- A fused quartz tube, 100 mm outside with a 2.5 mm wall, is held endwise between two aluminium plates. This part goes between glass and metal at each end; 400 a year.
- Each plate has a round recess, 102.5 mm across and 7 mm deep. The tube may measure up to 102 mm.
- In the lower recess lies a ceramic foot 88 mm long, centred.
- Steel rods 532 mm long tie the plates together. They may warm by 50 K, while quartz hardly grows.
- It sees strong ultraviolet flashes and warm air, and must keep the tube from rattling while the machine drives.

What settles the thickness is the warm frame: 532 mm of stainless steel grows by 532 × 17e-6 × 50 = 0.45 mm over 50 K, and the glass doesn't follow. The rings must stay squeezed through that. I make them 4 mm thick and squeeze each by 0.9 mm, 1.8 mm in all, so most of it is left when hot. Under the glass 3.1 mm remains, and the tube still stands 3.9 mm deep in its recess.

Silicone withstands both the ultraviolet light and the heat, and is soft enough not to load the cut end of the quartz at one point.

A flat ring is enough, cut from sheet on a steel-rule die. Its outside is 102 mm, so it drops into the recess and centres itself. The bore is 90 mm: it clears the ceramic foot by 1 mm at each end and still reaches inside the glass wall all round.

The part in CadQuery (millimetres):

```python
"""Sleeve gasket."""

import cadquery as cq

GASKET_D = 102
GASKET_IN_D = 90
GASKET_T = 4

result = (
    cq.Workplane("XY")
    .circle(GASKET_D / 2)
    .circle(GASKET_IN_D / 2)
    .extrude(GASKET_T)
)
```
